- Closes the battery bay under a floor toy. It opens only with a screwdriver, and the screw must stay in it.
- Datum: the bay's rim, and the bay's front end on the centre line; x runs back.
- Bay: 56.1 × 45.2 mm, with 1.4 mm walls, 0.15 mm wider all round at its mouth.
- Three AA cells lie along x at 14.8 mm pitch, their undersides 0.45 mm above the rim.
- Two straps ahead of the bay, at y ±16, have openings 7.4 mm wide. Their bars run from 2.6 to 5.9 mm ahead, with upper faces 1.85 mm below the rim.
- Screw at x 62.6, y 0: thread 2.3 mm, with a plain neck under its head 1.6 mm in diameter and 3 mm long. Its boss ends at the rim.
- The floor is 7.2 mm below the rim.
- 200,000 a year.

The screw has to stay in the door, so the hole is 1.85 mm: wider than the neck, narrower than the thread. The screw cuts its way through once, and then its neck turns free. That removes a loose clip or washer.

Such a tight hole needs the door in the right place before the screw starts. Two lips, 1.6 mm high, drop inside the bay's long walls and locate it within about 0.15 mm.

At the front, two 7 mm tabs reach 2.3 mm over the straps' bars, so one screw is enough. The plate is 1.6 mm of ABS, which leaves 0.25 mm between tabs and bars and 5.6 mm to the floor. Two low ribs stand in the gaps between the cells and stiffen it.

Everything draws straight out of the mould. Three shallow grooves mark the outside near the screw.

CAD program (CadQuery, mm):

```python
"""Battery door.

The bay's rim is z = 0, with the bay above it; the bay's front end is at x = 39, not at 0.
"""

import cadquery as cq

WALL = 1.6
DRAFT = 1
ENGRAVE = 0.6  # depth of sunken panels and grooves
PILOT_D = 1.85
THIN = 1.4
CELL_LENGTH = 50.3
CELL_PITCH = 14.8
CONTACT_T = 0.4
SPRING_FITTED = 5
BAY_X = 39
BAY_HALF = 22.6
BAY_END = BAY_X + 2 * CONTACT_T + CELL_LENGTH + SPRING_FITTED
BAY_MID = (BAY_X + BAY_END) / 2
DOOR_SCREW, DOOR_TAB_Y, DOOR_TAB_W, DOOR_TAB = (101.6, 0), 16, 7, 3.5
DOOR_LIP = 1.6

plate = (
    cq.Workplane("XY")
    .moveTo(BAY_MID, 0)
    .rect(BAY_END - BAY_X + 2 * THIN, 2 * (BAY_HALF + THIN))
    .extrude(-WALL)
    .edges("|Z")
    .fillet(2)
)
screw_tab = (
    cq.Workplane("XY")
    .pushPoints([(DOOR_SCREW[0] - 4, DOOR_SCREW[1])])
    .slot2D(8 + 9, 9)
    .extrude(-WALL)
)
tabs = (
    cq.Workplane("XY")
    .pushPoints([(BAY_X - THIN, y) for y in (-DOOR_TAB_Y, DOOR_TAB_Y)])
    .rect(2 * DOOR_TAB, DOOR_TAB_W)
    .extrude(-WALL)
    .edges("|Z")
    .fillet(1)
)
pilot = cq.Workplane("XY").pushPoints([DOOR_SCREW]).circle(PILOT_D / 2).extrude(-WALL)

ribs = (
    cq.Workplane("XY", origin=(0, 0, -0.5))
    .pushPoints([(BAY_MID, y) for y in (-CELL_PITCH / 2, CELL_PITCH / 2)])
    .rect(BAY_END - BAY_X - 20, 1.2)
    .extrude(3, taper=DRAFT)
)

# these lips locate it in the bay, and so its screw
lip = (
    cq.Workplane("XY", origin=(0, 0, -0.5))
    .moveTo(BAY_MID, BAY_HALF - 0.7)
    .rect(BAY_END - BAY_X, 1.4)
    .extrude(DOOR_LIP + 0.5, taper=DRAFT)
    .faces(">Z")
    .edges()
    .chamfer(0.4)
)

grooves = (
    cq.Workplane("XY", origin=(0, 0, -WALL - 0.1))
    .pushPoints([(x + 0.75, 0) for x in (BAY_END - 14, BAY_END - 11, BAY_END - 8)])
    .rect(1.5, 16)
    .extrude(ENGRAVE + 0.1, taper=10)
)

result = (
    plate.union(screw_tab)
    .union(tabs)
    .cut(pilot)
    .union(ribs)
    .union(lip)
    .union(lip.mirror("XZ"))
    .cut(grooves)
)
```
